- Ties two steering beams to the side rails of a floor scrubber's chassis, under its floor pan. 300 a year.
- Datum: the machine's centre plane, and the underside of the 4 mm steel pan; heights count downward.
- Beams: 6 mm plates running fore and aft, 72 to 78 mm either side of centre, from 0 to 64 mm down. They pass through the member.
- Rails: inner faces at ±294 mm, with a 4 mm bend radius under the pan.
- From 18 mm down, other plates line the rails, with inner faces at ±289 mm. They are fitted later and must come off.
- Cables run fore and aft at 89 to 127 mm either side, 9 to 26 mm down.
- Load: each beam pushes up with 4 kN when the front wheel hits an edge.
- Free room reaches 110 mm down. Wet floor, detergent.

The member bends between the rails like a beam, so I want depth, not thickness. A flat plate of 5 mm S235, cut by laser, stands on edge and is 84 mm deep in the middle. Toward the ends, where the moment fades, it tapers.

Slots open at the top take the beams and leave 20 mm of plate unbroken below them. A window of 44 x 24 mm on each side passes the cables. As the welded beams fill the slots, that is the weak section: 4,000 N × 208 mm = 832 N m. With a 60 mm strip of the pan acting as top flange, the stress is about 90 MPa, and the shear across the window adds some 40, against a yield of 235.

Only the top 17 mm of each end reaches out to the rail for its weld. Below that the end steps back and leaves 2 mm to the removable plates. A 5 mm corner cut clears the rail's bend. The piece is powder coated with the welded chassis.

CAD program (build123d, mm):

```python
"""Cross member. Here z counts up from the ground, and the pan's underside is at z = 280; y = 0 is the machine's centre plane."""

from build123d import *

FLOOR, PLATE = 284, 4  # top of the chassis pan, and its thickness
PAN_LOW = FLOOR - PLATE
RAIL_HALF = 298
CROSS_LOW = 196
CROSS_THICK = 5
CROSS_WINDOW = (86, 130, 248, 272)
BEAM_Y = 72
BEAM_LOW = (236, 216)
BEAM_THICK = 6
OUTRIGGER_THICK = 5
CUT = Mode.SUBTRACT
UP = (0, 0, 1)
RIGHT = (0, 1, 0)
BACK = (1, 0, 0)
SIDES = (-1, 1)


def outline(points):
    """A flat face through corners (u, v) or rounded corners (u, v, radius); ("arc", u, v) lies on an arc between its neighbours."""
    corners = [(k, p) for k, p in enumerate(points) if p[0] != "arc"]
    edges = []
    for (k, a), (_, b) in zip(corners, corners[1:] + corners[:1]):
        via = points[(k + 1) % len(points)]
        edges.append(Edge.make_three_point_arc(a[:2], via[1:], b[:2]) if via[0] == "arc" else Edge.make_line(a[:2], b[:2]))
    face = Face(Wire(edges))
    for _, p in corners:
        if len(p) > 2 and p[2]:
            face = face.fillet_2d(p[2], [face.vertices().sort_by_distance((*p[:2], 0))[0]])
    return face if face.normal_at().Z > 0 else -face


def upright(half):
    """The corners of an outline that is symmetric about u = 0, from those of one half."""
    other = [(p[0], -p[1], p[2]) if p[0] == "arc" else (-p[0], *p[1:]) for p in reversed(half)]
    return [*half, *other]


def oblong(u0, u1, v0, v1, radius=0):
    return [(u0, v0, radius), (u1, v0, radius), (u1, v1, radius), (u0, v1, radius)]


def prism(points, axis, start, end):
    """An outline drawn along an axis: (y, z) along "x", (x, z) along "y", (x, y) along "z"."""
    face = points if isinstance(points, Face) else outline(points)
    plane = {"x": Plane.YZ.offset(start), "y": Plane.XZ.offset(-start), "z": Plane.XY.offset(start)}[axis]
    return Solid.extrude(plane.from_local_coords(face), Vector({"x": BACK, "y": RIGHT, "z": UP}[axis]) * (end - start))


def pad(points, axis, start, end, mode=Mode.ADD):
    add(prism(points, axis, start, end), mode=mode)


RAIL_INSIDE = RAIL_HALF - PLATE

end, free, (y0, y1, z0, z1) = RAIL_INSIDE - 0.3, RAIL_INSIDE - OUTRIGGER_THICK - 2, CROSS_WINDOW
with BuildPart() as part:
    pad(upright([(y1 + 10, CROSS_LOW, 60), (free, 244, 8), (free, 263), (end, 263), (end, PAN_LOW - 5), (end - 5, PAN_LOW)]), "x", 0, CROSS_THICK)
    for s in SIDES:
        pad(oblong(*sorted((s * (BEAM_Y - 0.15), s * (BEAM_Y + BEAM_THICK + 0.15))), BEAM_LOW[1], FLOOR), "x", -1, CROSS_THICK + 1, CUT)
        pad(oblong(*sorted((s * y0, s * y1)), z0, z1, 8), "x", -1, CROSS_THICK + 1, CUT)

result = part.part
```
